Design the lid of a small geared actuator, which also mounts it. Heights are from the seam under the lid, x from the middle of the case.

1. The case below is 29 x 13 mm, with a locating spigot 0.8 mm high, 1.05 mm in from the edge; at the corners it passes inside the screws, 1.9 mm from their axes.
2. The lid's underside rests on a plate with a 29.5 x 13.5 mm opening; two 4.5 mm fixing holes, 36 mm apart, at most 47 mm overall.
3. Four 1.4 mm screws enter 3.9 mm from below at x ±12.8, y ±4.8.
4. It holds the tops of two 1.2 mm pins: x 0, gear to 7.6 (4.95 mm across above its wheel), pin to 10.2; x -6.35, gear to 4.9, pin to 6.2.
5. Wheels of at most 10.65 mm turn at x -6.35, 0 and 7.2, up to 2.6, 4.8 and 7.4.
6. A bush, 7 mm across, sits at x 7.2 from 9.3 to 10.5; a 5.9 mm spline passes out above.
7. The last wheel's tab, 2.15 mm wide, 5.3 mm in radius, from 7.4 to 9.1, stands out from a 5.4 mm hub, points to +x at mid-travel and must stop at 90 degrees each way under 0.30 N m.
8. Up to 60 °C; 100,000 a year.

One ABS moulding makes lid, ears, pin seats and stops, from a tool that opens straight.

The roof follows the gears: 7.4 mm high over the low pin, less 0.4 mm for the label panel there, and 10.6 mm over the output. A round lobe of 3.7 mm radius covers the middle pin's gear. The pin's seat ends only 0.2 mm under the high roof, so a boss on top brings the plastic there to 1.3 mm. The land round the spline does the same for the bush: 0.4 mm lies over it instead of 0.1.

The wheels nearly fill the width. The walls are scalloped to 11.2 mm and keep 0.9 mm.

Two lugs hang from the roof, backed by the side walls, with flat faces for the tab. Contact is 1.8 x 1.45 mm at 4.3 mm radius, so 0.30 N m gives 70 N and 27 MPa.

The ears are 1.7 mm thick and as wide as the case. Screw pilots are 1.1 mm, for the threads to form in.

The model, in CadQuery:

```python
"""Top cover. Heights here are from the foot of the case, 20 mm below the seam under the lid."""

import cadquery as cq
from math import radians, tan

CASE_L, CASE_W, CORNER_R = 29, 13, 0.8  # at the seam under the lid
WALL, DRAFT = 1.0, 0.5
SEAM_HIGH = 20
LOW_DECK, HIGH_DECK, EDGE_R = 27.4, 30.6, 0.55
EAR_SPAN, EAR_T, EAR_R, EAR_EDGE_R = 42, 1.7, 0.6, 0.2
EAR_PITCH, EAR_HOLE, EAR_SLOT = 36, 4.5, 1.8
LOBE_R, LOBE_BLEND = 3.7, 0.3
BOSS_D, BOSS_H, BOSS_EDGE_R = 3.1, 1.1, 0.35
LAND_D, LAND_H, SPLINE_HOLE = 9, 0.3, 6.2
PANEL_X, PANEL_L, PANEL_W, PANEL_DEPTH = -8.7, 6.7, 10.8, 0.4
DIMPLE_D, DIMPLE_DEPTH, NUB_D = 2.2, 0.35, 0.8
LOW_CEILING, HIGH_CEILING = 25.9, HIGH_DECK - WALL
DECK_TOP = 18.7
PAD_H = 0.2
LIP_PLAY = 0.05
LEAD_IN = 0.2
SCREW_INSET = 1.7
SCREW_X, SCREW_Y = CASE_L / 2 - SCREW_INSET, CASE_W / 2 - SCREW_INSET
SCREW_PILOT = 1.1
PILOT_DEPTH = 4.4
SCREW_BOSS_R = 1.85
MODULE = 0.3
PINION_TEETH = (8, 0.4, 3.2, 0)
LAST_TEETH, OUTPUT_TEETH = (14, 0.3, 4.95, 0.02), (34, -0.3, 10.6, 0.02)
OUTPUT_X = MODULE * (LAST_TEETH[0] + OUTPUT_TEETH[0]) / 2
MOTOR_X = -6.35
GEARS = {
    1: dict(pinion=PINION_TEETH, length=4, bore=1.24, face=0.8, seat=2.8, grip=0.035),
    2: dict(pinion=PINION_TEETH, length=3.2, bore=1.23, face=0.8, seat=2.8, grip=0.04),
    3: dict(pinion=LAST_TEETH, length=4.7, bore=1.22, face=1.8, seat=4.2, grip=0.04),
}
STUB_PROUD = 0.1
BREAK, END_FLOAT = 0.1, 0.2
WHEEL_WAY_D = 11.2  # the side walls are scalloped to clear the wheels
PIN_SLIP = 1.21
MIDDLE_PIN_L, END_PIN_L, PIN_DEPTH, PIN_BOSS_D = 12.5, 5.7, 1.2, 3.4
GEAR1_Z, GEAR2_Z = DECK_TOP + PAD_H, 21.7
GEAR3_Z = GEAR1_Z + GEARS[1]["length"]
OUTPUT_WHEEL_Z = 25.1
OUTPUT_FACE = 2.3
HUB_D = 5.4
HUB_H = 1.7
BUSH_D = 7
BUSH_L = 1.2
BUSH_SEAT = 7
TAB_W = 2.15
LUG_L = 3.4
LUG_GAP = 0.25
SHOULDER_Z = OUTPUT_WHEEL_Z + OUTPUT_FACE + HUB_H
BUSH_Z = SHOULDER_Z + END_FLOAT
BUSH_ROOF = BUSH_Z + BUSH_L
SHUT_OFF = 3
SCREWS = [(i * SCREW_X, j * SCREW_Y) for i in (-1, 1) for j in (-1, 1)]
LOBE_SEAM_R = LOBE_R + (LOW_DECK - SEAM_HIGH) * tan(radians(DRAFT))


def drafted(outline, start, end, angle=DRAFT):
    """A prism of the outline between two heights that narrows away from the first."""
    plane = cq.Plane(origin=(0, 0, start), xDir=(1, 0, 0), normal=(0, 0, end - start))
    return cq.Workplane(plane).placeSketch(outline).extrude(abs(end - start), taper=angle)


def block(length, width, x=0, y=0, radius=0):
    outline = cq.Sketch().push([(x, y)]).rect(length, width).reset()
    return outline.vertices().fillet(radius).reset() if radius else outline


def disc(diameter, start, end, x=0, angle=DRAFT):
    """A round post between two heights that narrows away from the first."""
    r, height = diameter / 2, abs(end - start)
    cone = cq.Solid.makeCone(
        r, r - height * tan(radians(angle)), height, cq.Vector(x, 0, start), cq.Vector(0, 0, end - start)
    )
    return cq.Workplane(obj=cone)


def room(inset):
    """The outline of the inside, with a screw boss in each corner."""
    radius = SCREW_BOSS_R - WALL + inset
    side = 2 * (SCREW_INSET + radius)
    return (
        cq.Sketch()
        .rect(CASE_L - 2 * inset, CASE_W - 2 * inset)
        .push([(i * CASE_L / 2, j * CASE_W / 2) for i in (-1, 1) for j in (-1, 1)])
        .rect(side, side, mode="s")
        .reset()
        .vertices(cq.selectors.BoxSelector((-SCREW_X, -SCREW_Y, -1), (SCREW_X, SCREW_Y, 1)))
        .fillet(radius)
        .reset()
    )


def softened(prism, radius):
    """The prism with its upper edges rounded."""
    return prism.faces(">Z").edges().fillet(radius)


def bore(diameter, mouth, end, x=0, y=0, lead_in=LEAD_IN):
    """A cored hole between two heights, with a lead-in at its mouth."""
    r = diameter / 2
    shoulder = mouth + lead_in if end > mouth else mouth - lead_in
    return (
        cq.Workplane("XZ")
        .polyline([(0, mouth), (r + lead_in, mouth), (r, shoulder), (r, end), (0, end)])
        .close()
        .revolve(360, (0, 0, 0), (0, 1, 0))
        .translate((x, y, 0))
    )


def high_plan():
    """The outline of the high deck with its lobe."""
    reach = LOBE_R + LOBE_BLEND
    return (
        block(CASE_L / 2, CASE_W, CASE_L / 4, radius=CORNER_R)
        .circle(LOBE_SEAM_R)
        .clean()
        .reset()
        .vertices(cq.selectors.BoxSelector((-BREAK, -reach, -1), (BREAK, reach, 1)))
        .fillet(LOBE_BLEND)
        .reset()
    )


cover = softened(drafted(block(CASE_L, CASE_W, radius=CORNER_R), SEAM_HIGH, LOW_DECK), EDGE_R)
cover = cover.union(softened(drafted(high_plan(), SEAM_HIGH, HIGH_DECK), EDGE_R))

# Mounting ears, each with a hole that opens to the tip
mouth_corners = cq.selectors.BoxSelector(
    (EAR_PITCH / 2, -EAR_SLOT, -1), (EAR_SPAN, EAR_SLOT, 1)
) + cq.selectors.BoxSelector((-EAR_SPAN, -EAR_SLOT, -1), (-EAR_PITCH / 2, EAR_SLOT, 1))
ears = (
    block(EAR_SPAN, CASE_W, radius=EAR_R)
    .push([(-EAR_PITCH / 2, 0), (EAR_PITCH / 2, 0)])
    .circle(EAR_HOLE / 2, mode="s")
    .reset()
    .push([(-EAR_SPAN / 2, 0), (EAR_SPAN / 2, 0)])
    .rect(EAR_SPAN - EAR_PITCH, EAR_SLOT, mode="s")
    .clean()
    .reset()
    .vertices(mouth_corners)
    .fillet(EAR_EDGE_R + BREAK)
    .reset()
)
cover = cover.union(softened(drafted(ears, SEAM_HIGH, SEAM_HIGH + EAR_T), EAR_EDGE_R))

# Land round the spline, boss over the middle pin, label panel with its dimple
panel = LOW_DECK - PANEL_DEPTH
cover = (
    cover.union(softened(disc(LAND_D, HIGH_DECK, HIGH_DECK + LAND_H, OUTPUT_X), LAND_H / 2))
    .union(softened(disc(BOSS_D, HIGH_DECK, HIGH_DECK + BOSS_H), BOSS_EDGE_R))
    .cut(drafted(block(PANEL_L, PANEL_W, PANEL_X, radius=EAR_EDGE_R), LOW_DECK, panel, SHUT_OFF))
    .cut(disc(DIMPLE_D, panel, panel - DIMPLE_DEPTH, PANEL_X, 20))
    .union(disc(NUB_D, panel - DIMPLE_DEPTH, panel - DIMPLE_DEPTH / 3, PANEL_X, 20))
)

# Gear room
high_room = (
    room(WALL)
    .push([(CASE_L / 4, 0)])
    .rect(CASE_L / 2 - 2 * WALL, CASE_W - 2 * WALL, mode="i")
    .reset()
)
cover = (
    cover.cut(drafted(room(WALL), SEAM_HIGH, LOW_CEILING))
    .cut(drafted(high_room, SEAM_HIGH, HIGH_CEILING))
    .cut(disc(2 * (LOBE_SEAM_R - WALL), SEAM_HIGH, HIGH_CEILING))
)
for x, wheel_top in (
    (MOTOR_X, GEAR2_Z + STUB_PROUD + GEARS[2]["face"]),
    (0, GEAR3_Z + STUB_PROUD + GEARS[3]["face"]),
    (OUTPUT_X, SHOULDER_Z),
):
    cover = cover.cut(disc(WHEEL_WAY_D, SEAM_HIGH, wheel_top + LUG_GAP, x))

# A pad under the dimple keeps the wall even
cover = cover.union(disc(DIMPLE_D + 2 * WALL, LOW_CEILING, LOW_CEILING - DIMPLE_DEPTH, PANEL_X, 20))

# Seats of the gear pins; their lead-ins lean the long pin by the 0.1 that its seats in case and lid may differ
for x, ceiling, gear_top, pin_top in (
    (0, HIGH_CEILING, GEAR3_Z + GEARS[3]["length"], GEAR1_Z - PIN_DEPTH + MIDDLE_PIN_L),
    (MOTOR_X, LOW_CEILING, GEAR2_Z + GEARS[2]["length"], GEAR2_Z - PIN_DEPTH + END_PIN_L),
):
    cover = cover.union(disc(PIN_BOSS_D, ceiling, gear_top + END_FLOAT, x))
    cover = cover.cut(bore(PIN_SLIP, gear_top + END_FLOAT, pin_top + END_FLOAT, x))

# Seat of the bush, and the two stop lugs, which the ceiling and the side walls back
lug_end, lug_in = OUTPUT_WHEEL_Z + OUTPUT_FACE + LUG_GAP, HUB_D / 2 + 2 * LEAD_IN
lug_w = CASE_W / 2 - WALL / 2 - lug_in
cover = cover.union(disc(BUSH_D + 2 * WALL, HIGH_CEILING, BUSH_Z + BREAK, OUTPUT_X))
for side in (-1, 1):
    lug = block(LUG_L, lug_w, OUTPUT_X - (TAB_W + LUG_L) / 2, side * (lug_in + lug_w / 2))
    cover = cover.union(drafted(lug, HIGH_CEILING, lug_end))
cover = (
    cover.cut(bore(BUSH_SEAT + 2 * LIP_PLAY, lug_end, BUSH_Z + BREAK, OUTPUT_X, lead_in=BREAK))
    .cut(bore(BUSH_SEAT, BUSH_Z + BREAK, BUSH_ROOF, OUTPUT_X, lead_in=LIP_PLAY))
    .cut(bore(SPLINE_HOLE, HIGH_DECK + LAND_H, BUSH_Z, OUTPUT_X, lead_in=BREAK))
)

# Pilot holes of the case screws
for x, y in SCREWS:
    cover = cover.cut(bore(SCREW_PILOT, SEAM_HIGH, SEAM_HIGH + PILOT_DEPTH, x, y))

result = cover
```
